A stirrup hangs by a steel tube, 14 mm in diameter, in the loop of a leather strap 63.5 mm wide and 5 mm thick. The tube turns as the rider's leg swings, and would wear the strap. I want a part between them that stays still in the strap while the tube turns inside it.

Taking the tube's centre as datum, steel shoulders of 19 mm diameter stand at ±31.75 mm along the axis, and the wooden arms at ±34.75 mm. The strap passes under the tube and rises on both sides, so the space above the tube, between the strap's two legs, is free. The strap should not touch the shoulders.

The pull is 1,000 N, and 3,000 N once. It has to stand rain and sweat. The shop cuts and folds sheet material but doesn't mould it. 800 a year.

To stay still, the part needs something for the strap to hold. I fold one strip of 4 mm leather round the tube and bring both ends up into a flat double tab, which stands between the strap's legs. The strip is die-cut with its holes and folded damp on a mandrel, so nothing is moulded.

The fold's inside radius is 7.2 mm, which gives the tube 0.4 mm of play on the diameter. Outside it is 11.2 mm, so the strap runs 1.7 mm above the 9.5 mm shoulders. At 62 mm long, the cover has 1.5 mm of end play between them.

The tab reaches 39 mm above the axis and has 15 mm corners. Two double-cap rivets close it, 23 mm apart and 17 mm above the axis, through 4 mm holes. That is low enough to keep the fold shut round the tube. Their caps are domed, so they don't cut the strap if its legs close on them.

The model, in FreeCAD:

```python
"""Roller cover. Folded round the x axis, with the tab toward +z."""

from math import acos, atan2, cos, hypot, sin
import FreeCAD as App
import Part
from FreeCAD import Vector

ROLLER_D = 14
ROLLER_LEATHER, ROLLER_COVER_W = 4, 62
FOLD_R = ROLLER_D / 2 + 0.2  # the roller turns in the fold
PINCH_R, PINCH_FLAT = 4, 4.2  # where the two layers turn up into the tab
TAB_RISE, TAB_R = 39, 15
RIVET_PITCH = 23
RIVET_RISE = 17
RIVET_HOLE = 4
PINCH_HYPOT = hypot(FOLD_R + PINCH_R + ROLLER_LEATHER, PINCH_FLAT)
PINCH = acos((PINCH_R + ROLLER_LEATHER) / PINCH_HYPOT) - atan2(PINCH_FLAT, FOLD_R + PINCH_R + ROLLER_LEATHER)
PINCH_Y = PINCH_R + ROLLER_LEATHER
PINCH_Z = (FOLD_R + PINCH_Y) * sin(PINCH) + PINCH_FLAT * cos(PINCH)


def point(y, z):
    return Vector(-ROLLER_COVER_W / 2, y, z)


def fold(radius, gap):
    """One side of the leather, from pinch to pinch round the roller."""
    pinch_r = PINCH_Y - gap
    fold_y, fold_z = radius * cos(PINCH), radius * sin(PINCH)
    slope_y, slope_z = PINCH_Y - pinch_r * cos(PINCH), PINCH_Z - pinch_r * sin(PINCH)
    mid_y, mid_z = PINCH_Y - pinch_r * cos(PINCH / 2), PINCH_Z - pinch_r * sin(PINCH / 2)
    return [
        Part.Arc(point(-gap, PINCH_Z), point(-mid_y, mid_z), point(-slope_y, slope_z)).toShape(),
        Part.LineSegment(point(-slope_y, slope_z), point(-fold_y, fold_z)).toShape(),
        Part.Arc(point(-fold_y, fold_z), point(0, -radius), point(fold_y, fold_z)).toShape(),
        Part.LineSegment(point(fold_y, fold_z), point(slope_y, slope_z)).toShape(),
        Part.Arc(point(slope_y, slope_z), point(mid_y, mid_z), point(gap, PINCH_Z)).toShape(),
    ]


def extrude(edges):
    return Part.Face(Part.Wire(edges)).extrude(Vector(ROLLER_COVER_W, 0, 0))


tab = Part.makePolygon([
    point(ROLLER_LEATHER, PINCH_Z),
    point(ROLLER_LEATHER, TAB_RISE),
    point(-ROLLER_LEATHER, TAB_RISE),
    point(-ROLLER_LEATHER, PINCH_Z),
])
cover = extrude(fold(FOLD_R + ROLLER_LEATHER, ROLLER_LEATHER) + tab.Edges)
cover = cover.cut(extrude(fold(FOLD_R, 0)))
tab_corners = [
    e for e in cover.Edges
    if e.BoundBox.ZMin > TAB_RISE - 0.001 and e.BoundBox.XLength < 0.001
]
cover = cover.makeFillet(TAB_R, tab_corners)

rivet_holes = [
    Part.makeCylinder(
        RIVET_HOLE / 2,
        4 * ROLLER_LEATHER,
        Vector(x, -2 * ROLLER_LEATHER, RIVET_RISE),
        Vector(0, 1, 0),
    )
    for x in (-RIVET_PITCH / 2, RIVET_PITCH / 2)
]

result = cover.cut(rivet_holes)
Part.show(result)
```
